- Centres one lens over one LED emitter and sets its height. 18 per light, 180,000 a year.
- Datum: board surface, on the emitter's axis.
- Emitter: round body 9 mm across, 2.5 mm high. Its leads span 14 x 7.2 mm and are 0.8 mm high. It may carry no load.
- Lens: clear, with a flat rim 38 mm across whose underside belongs at 17.2 mm. Below the rim is a 30-sided flank, curved in eight rings, with a corner radius of 7.5 mm at height 2.8 and 17.4 mm at 17.2. The flank reflects inside and must not be touched.
- A sponge presses the lens down with 3.5 N.
- Neighbours: the next holder's axis is 41 mm away; a spacer's corner comes within 20.4 mm of this axis.
- Board up to about 100 °C. Stray light should go back into the lens.

The holder has to find the emitter without leaning on it. Its floor has a 9.2 mm bore that fits the emitter's body with 0.1 mm of play all round. Below that, a relief 17.5 mm wide and 1.3 mm high clears the leads, and a ring outside them stands on the board. The sponge's force therefore goes straight into the board.

The lens rim rests on a seat at 17.2 mm, inside a lip 0.8 mm high with 0.1 mm of play. The bowl repeats the lens's 30 facets in eight rings, each 0.8 mm larger in radius than the lens at its bottom and 0.4 mm at its top, so the reflecting flank clears the bowl's sides. The floor's top lies at 2.5 mm, 0.3 mm below the lens's flat foot. At 2.8 mm the two would touch, and a lens moulded slightly long would stand on its foot with its rim off the seat. The floor is 1.2 mm thick and its bore holds the emitter's body over 0.8 mm of height.

At 40.5 mm across, holders side by side keep 0.5 mm apart, and the spacer keeps about 0.2 mm.

White polycarbonate returns stray light and stands the board's heat. It is injection moulded with the bowl on the core and the gate at the rim.

CAD program (FreeCAD, mm):

```python
"""Lens holder. A white cup that follows the facets of the lens; its floor centres on the emitter's body, over the leads"""

import math

import FreeCAD as App
import Part
from FreeCAD import Vector

FACETS = 30
RINGS = 8
STANDOFF_H = 20
CUSHION_T, CUSHION_SQUEEZE = 2, 0.7
LENS_RIM_D = 38
LENS_RIM_T = 1.5
FLANK_LOW_R = 7.5
FLANK_HIGH_R = 17.4
LENS_BASE = 2.8
FLOOR_TOP = 2.5  # clear of the lens's foot, so that the lens rests on its rim alone
EMITTER_D = 9
HOLDER_D, HOLDER_T, HOLDER_PLAY, RELIEF_D, RELIEF_H = 40.5, 1.8, 0.1, 17.5, 1.3
LENS_SEAT = STANDOFF_H - (CUSHION_T - CUSHION_SQUEEZE) - LENS_RIM_T
FLANK = [(FLANK_LOW_R + (FLANK_HIGH_R - FLANK_LOW_R) * t * (5 - t) / 4, LENS_BASE + (LENS_SEAT - LENS_BASE) * t)
         for t in (k / RINGS for k in range(RINGS + 1))]  # a parabola that rises from 49 to 63 degrees
WALL_R = 60


def polygon(r, z):
    points = [Vector(r * math.cos(2 * math.pi * k / FACETS), r * math.sin(2 * math.pi * k / FACETS), z)
              for k in range(FACETS)]
    return Part.makePolygon(points + points[:1])


bore, relief, top, seat = EMITTER_D / 2 + HOLDER_PLAY, RELIEF_D / 2, HOLDER_D / 2, LENS_RIM_D / 2 + HOLDER_PLAY
wall = [(top - 0.1, LENS_SEAT - 0.8), (top, LENS_SEAT + 0.8), (seat, LENS_SEAT + 0.8), (seat, LENS_SEAT),
        (bore, LENS_SEAT), (bore, RELIEF_H + 0.4), (bore + 0.4, RELIEF_H), (relief, RELIEF_H), (relief + 0.1, 0),
        (relief + HOLDER_T - 0.1, 0), (relief + HOLDER_T, LENS_BASE)]
points = [Vector(r, 0, z) for r, z in wall]

# the outside bulges outwards between the foot and the rim
start, end = points[-1], points[0]
chord = end - start
sag = WALL_R - math.sqrt(WALL_R**2 - (chord.Length / 2) ** 2)
middle = (start + end) * 0.5 + Vector(chord.z, 0, -chord.x) * (sag / chord.Length)
outside = Part.Arc(start, middle, end).toShape()

profile = Part.Wire(Part.makePolygon(points).Edges + [outside])
p = Part.Face(profile).revolve(Vector(0, 0, 0), Vector(0, 0, 1), 360)

bowl = [(FLANK_LOW_R, FLOOR_TOP), *FLANK[1:]]
for (low_r, low_z), (high_r, high_z) in zip(bowl, bowl[1:]):
    ring = Part.makeLoft([polygon(low_r + 0.8, low_z), polygon(high_r + 0.4, high_z)], True, True)
    p = p.cut(ring)

result = p
Part.show(result)
```
